Design the piece that closes the driven end of a music drum and turns it. Distances are from the drum shell's end face, positive outward.

- Shell: steel, bore 11.8 mm, with a flat along one side 5.5 mm from the axis.
- Journal pin: 2 mm steel, with a 2.1 mm knurl near its inner end. It is pressed in from inside until flush at -3.8 mm, and held fast.
- A nylon wheel runs on the pin. Its hub, 3.8 mm across, ends at 3.5 mm and needs a thrust face with 0.03 mm of play.
- Two opposite spring pawls on the wheel reach in to 2.7 mm, between radii of 6.2 and 7.5 mm. They drive counter-clockwise, seen from the wheel, and must click over backward.
- Torque: 13 N mm, twice what the fullest chord takes.
- Posts allow a radius of 8.5 mm.
- 500,000 a year.

Acetal slides well on the nylon pawls and grips a pressed pin, so this is one injection moulding with all its teeth facing the mould's pull.

The ratchet has 24 saw teeth, 0.7 mm high, on a 15.4 mm flange. The number is even, so both pawls drop together. One step is 15°.

A central hub grips the pin over 7.3 mm with a 1.96 mm bore. Its outer end, 3.8 mm across, stands at 3.47 mm and forms the thrust face.

The hollow spigot is 3 mm long and 0.09 mm larger than the shell's bore. Its 1.2 mm wall gives a little as it goes in. A flat on it meets the shell's flat, so the torque doesn't depend on the press fit alone. The flange is hollowed between hub and ratchet down to a 1.2 mm web, to avoid thick plastic.

The model, in FreeCAD:

```python
"""Drive cap. The flange's back lies on z = 0, with the ratchet above and the spigot below."""

from math import pi, radians, tan

import FreeCAD as App
import Part
from FreeCAD import Vector

END_PLAY = 0.03
PRESS = 0.04
DRAFT = 1
BLEND_R = 0.4
WHEEL_ANGLE = 45
DISC_Y = 2.9
HUB_D = 3.8
FLANGE_D = 15.4
ARM_TIP = 30
PAWL_LASH = 0.8
RATCHET_TEETH, RATCHET_H, RATCHET_INNER_D = 24, 0.7, 10.6
PIN_D, PIN_L, PIN_Y, PIN_CHAMFER = 2, 13, -2.8, 0.2
DRUM_D = 13
DRUM_Y = 6.4
DRUM_L = 16.8
DRIVE_FLANGE_T = 2.5
BORE_D = 11.8
SPIGOT_L, CAP_WALL, CAP_HUB_D, KEY_FLAT, LEAD_IN = 3, 1.2, 4.8, 0.4, 0.3
SPIGOT_PRESS = 0.09  # the hollow spigot is so much larger than the shell's bore
DRUM_ANGLE = -27
PIN_END = PIN_Y + PIN_L

ORIGIN, Z_AXIS = Vector(0, 0, 0), Vector(0, 0, 1)


def lean(height):
    return height * tan(radians(DRAFT))


def polygon_face(points):
    return Part.Face(Part.makePolygon(points + points[:1]))


def turned(profile):
    """A solid of revolution about z through (radius, z) points."""
    return polygon_face([Vector(r, 0, z) for r, z in profile]).revolve(ORIGIN, Z_AXIS, 360)


def rings(body, z, outer):
    """The circular edges at one height, within a radius."""
    return [
        e
        for e in body.Edges
        if isinstance(e.Curve, Part.Circle) and abs(e.Curve.Center.z - z) < 0.01 and e.Curve.Radius < outer
    ]


def ramp(inner, outer, length, height):
    """A saw tooth on a face, with its steep side on the x axis."""
    side = polygon_face([Vector(inner, 0, 0), Vector(inner, length, 0), Vector(inner, 0, height)])
    return side.extrude(Vector(outer - inner, 0, 0))


def key_flat():
    """The flat in the drum's bore by which the drive cap turns it"""
    x, length = BORE_D / 2 - KEY_FLAT, DRUM_L - SPIGOT_L
    profile = [(x, 0), (x - lean(length), -length), (DRUM_D / 2, -length), (DRUM_D / 2, 0)]
    return polygon_face([Vector(px, -DRUM_D / 2, pz) for px, pz in profile]).extrude(Vector(0, DRUM_D, 0))


def spigot(bore):
    """The hollow plug of a cap, below z = 0."""
    r = (bore + SPIGOT_PRESS) / 2
    return turned([(r, 0), (r, LEAD_IN - SPIGOT_L), (r - LEAD_IN, -SPIGOT_L), (r - CAP_WALL, -SPIGOT_L), (r - CAP_WALL - 2 * lean(SPIGOT_L), 0)])


rim, ring, hub = FLANGE_D / 2, RATCHET_INNER_D / 2, CAP_HUB_D / 2
top, thrust, end = DRIVE_FLANGE_T + RATCHET_H, DRUM_Y - DISC_Y - END_PLAY, PIN_END - DRUM_Y

tooth = ramp(ring - 0.5, rim, 2 * pi * rim / RATCHET_TEETH, RATCHET_H).translated(Vector(0, 0, DRIVE_FLANGE_T))
start = WHEEL_ANGLE + ARM_TIP + PAWL_LASH - DRUM_ANGLE
teeth = [tooth.rotated(ORIGIN, Z_AXIS, start + i * 360 / RATCHET_TEETH) for i in range(RATCHET_TEETH)]

cap = Part.makeCylinder(rim, DRIVE_FLANGE_T).multiFuse(teeth).removeSplitter()
cap = cap.common(
    turned([(0, 0), (rim, 0), (rim - lean(top), top), (ring, top), (ring - lean(top), CAP_WALL), (0, CAP_WALL)])
)
cap = cap.fuse(spigot(BORE_D)).removeSplitter().cut(key_flat())
# the hub grips the journal pin, which is pressed in flush from behind, and bears on the wheel
cap = cap.fuse(
    turned([(0, -end), (hub - lean(end), -end), (hub, 0), (HUB_D / 2 + lean(thrust), CAP_WALL), (HUB_D / 2, thrust), (0, thrust)])
).removeSplitter()
cap = cap.makeFillet(BLEND_R, rings(cap, CAP_WALL, rim) + rings(cap, 0, BORE_D / 2 - CAP_WALL))
cap = cap.cut(Part.makeCylinder((PIN_D - PRESS) / 2, PIN_L, Vector(0, 0, -end)))
cap = cap.makeChamfer(PIN_CHAMFER, rings(cap, -end, PIN_D / 2))

result = cap
Part.show(result)
```
